One gear drives a 2.7 t robot carriage along a fixed rack.

- Rack: module 4, right-hand helix of 19.528 degrees, 75 teeth to the metre, 39 wide, hardened and ground.
- Shaft: spline DIN 5480 W40 x 2 x 18, 55 long from its shoulder, which is 50 across, with an M16 thread in its end. The last 9 before the shoulder are plain, 40 in diameter.
- The rack's middle lies 34.5 from that shoulder.
- The shaft turns at 250 rpm, and the carriage must then run at 1.1 m/s.
- Torque: 405 N m at the drive's peak, 540 N m in an emergency stop, both ways.
- It must come off the shaft without a puller, and have no play along it.
- Grease from a felt wheel. Our shop can't grind teeth. 40 a year.

At 250 rpm, 1.1 m/s needs 264 mm a turn. Twenty teeth of 13.33 give 266.7, on a pitch diameter of 84.9. The helix is left-hand, to suit the rack.

In an emergency stop the teeth carry 540 / 0.0424 = 12.7 kN. Over the rack's 39 mm that bends them with about 12,700 / (39 × 4 × 0.34) = 240 MPa, which case-hardened 16MnCr5 takes, and its hard flanks suit the hardened rack. The toothed part is 45 wide, 3 over the rack at each side.

A hub 12 long and 60 across puts the middle at 34.5. It lies below the tooth roots, so the hob runs out over it. A 41 mm recess, 10 deep, clears the shaft's plain part.

The whole is 57 long on a 55 shaft, so a washer and the M16 screw clamp the pinion, not the shaft's end.

It is turned, broached, hobbed and hardened, and the hub's face is ground true. The flanks stay as hardened, so the teeth are cut 0.16 thin for play.

CAD program (FreeCAD, mm):

```python
"""Pinion. z = 0 is its toothed end, which takes the washer; the hub's face, at z = 57, is drawn up against the shaft's shoulder."""

import math
import FreeCAD as App
import Part
from FreeCAD import Vector

MODULE = 4
PRESSURE_ANGLE = 20
BACKLASH = 0.16
ROOT_R = 2
ROOT_LAND = 1.7
RACK_L = 1000
RACK_TEETH = 75
TOOTH_PITCH = RACK_L / RACK_TEETH
HELIX = math.degrees(math.acos(math.pi * MODULE / TOOTH_PITCH))
PINION_TEETH = 20
PINION_W = 45
SHAFT_D = 40
SPLINE_MODULE = 2
SPLINE_TEETH = 18
SPLINE_ANGLE = 30
SPLINE_FOOT = 4.2
SPLINE_R = 0.5
BORE_D, LEAD_IN = SHAFT_D - 2 * SPLINE_MODULE, 1
HUB_D = 60
HUB_L = 12
RUN_OUT_D = 41
RUN_OUT_L = 10


def outline(points, radius):
    """A polygonal face with its corners rounded."""
    arcs = []
    for before, corner, after in zip(points[-1:] + points[:-1], points, points[1:] + points[:1]):
        a, b = (before - corner).normalize(), (after - corner).normalize()
        half = a.getAngle(b) / 2
        setback = radius / math.tan(half)
        middle = (a + b).normalize() * (radius / math.sin(half) - radius)
        arcs.append((corner + a * setback, corner + middle, corner + b * setback))
    edges = []
    for arc, following in zip(arcs, arcs[1:] + arcs[:1]):
        edges.append(Part.Arc(*arc).toShape())
        edges.append(Part.LineSegment(arc[2], following[0]).toShape())
    return Part.Face(Part.Wire(edges))


def turned(points):
    """A solid of revolution about z from its (radius, z) corners."""
    profile = Part.makePolygon([Vector(r, 0, z) for r, z in points + points[:1]])
    return Part.Face(profile).revolve(Vector(0, 0, 0), Vector(0, 0, 1), 360)


def radius_arc(start, end, radius):
    """The short arc from start to end; it bulges to the left, or to the right if the radius is negative."""
    chord = end - start
    sagitta = abs(radius) - math.sqrt(radius ** 2 - (chord.Length / 2) ** 2)
    left = Vector(-chord.y, chord.x, 0).normalize()
    middle = (start + end) * 0.5 + left * math.copysign(sagitta, radius)
    return Part.Arc(start, middle, end).toShape()


def spline_curve(points):
    curve = Part.BSplineCurve()
    curve.interpolate(points)
    return curve.toShape()


def helical_teeth(teeth, width, backlash):
    """A left-hand involute wheel about z, from 0 up; at half its width a tooth points along +x."""
    radius = teeth * TOOTH_PITCH / (2 * math.pi)
    pressure = math.atan(math.tan(math.radians(PRESSURE_ANGLE)) / math.cos(math.radians(HELIX)))
    base, root, tip = radius * math.cos(pressure), radius - 1.25 * MODULE, radius + MODULE
    twist = width * math.tan(math.radians(HELIX)) / radius

    def flank(r, tooth, side):
        roll = math.acos(min(base / r, 1))
        half = (TOOTH_PITCH / 2 - backlash) / (2 * radius) + math.tan(pressure) - pressure - math.tan(roll) + roll
        angle = twist / 2 + 2 * math.pi * tooth / teeth + side * half
        return Vector(r * math.cos(angle), r * math.sin(angle), 0)

    def floor(gap, side):
        angle = twist / 2 + 2 * math.pi * (gap + 0.5) / teeth + side * ROOT_LAND / (2 * root)
        return Vector(root * math.cos(angle), root * math.sin(angle), 0)

    radii = [base + (tip - base) * (k / 9) ** 1.3 for k in range(10)]
    edges = []
    for k in range(teeth):
        edges += [
            spline_curve([flank(r, k, -1) for r in radii]),
            radius_arc(flank(tip, k, -1), flank(tip, k, 1), -tip),
            spline_curve([flank(r, k, 1) for r in radii[::-1]]),
            radius_arc(flank(base, k, 1), floor(k, -1), ROOT_R),
            radius_arc(floor(k, -1), floor(k, 1), -root),
            radius_arc(floor(k, 1), flank(base, k + 1, -1), ROOT_R),
        ]

    # The section runs straight up z and is turned by the helix
    spine = Part.Wire([Part.makeLine(Vector(0, 0, 0), Vector(0, 0, width))])
    helix = Part.makeHelix(width * 2 * math.pi / twist, width, radius, 0, True)
    sweep = Part.BRepOffsetAPI.MakePipeShell(spine)
    sweep.setAuxiliarySpine(helix, True, 0)
    sweep.add(Part.Wire(edges))
    sweep.build()
    sweep.makeSolid()
    return sweep.shape()


def spline_section():
    """The spline in the hub. Its involute flanks are drawn straight."""
    slope = math.tan(math.radians(SPLINE_ANGLE))
    flank = [(r, SPLINE_FOOT / 2 - (r - BORE_D / 2) * slope) for r in (BORE_D / 2 - SPLINE_MODULE / 10, SHAFT_D / 2)]
    tooth = [Vector(r, -w, 0) for r, w in flank] + [Vector(r, w, 0) for r, w in flank[::-1]]
    turns = [App.Rotation(Vector(0, 0, 1), 360 * k / SPLINE_TEETH) for k in range(SPLINE_TEETH)]
    return outline([turn.multVec(corner) for turn in turns for corner in tooth], SPLINE_R)


r, run_out, top = BORE_D / 2, RUN_OUT_D / 2, PINION_W + HUB_L
pinion = helical_teeth(PINION_TEETH, PINION_W, BACKLASH)
hub = turned([(0, PINION_W), (HUB_D / 2 + LEAD_IN, PINION_W), (HUB_D / 2, PINION_W + LEAD_IN), (HUB_D / 2, top - LEAD_IN), (HUB_D / 2 - LEAD_IN, top), (0, top)])
bore = turned([(0, 0), (r + LEAD_IN, 0), (r, LEAD_IN), (r, top - RUN_OUT_L - run_out + r), (run_out, top - RUN_OUT_L), (run_out, top), (0, top)])
pinion = pinion.fuse(hub)
pinion = pinion.cut(bore)
pinion = pinion.cut(spline_section().extrude(Vector(0, 0, top)))

result = pinion
Part.show(result)
```
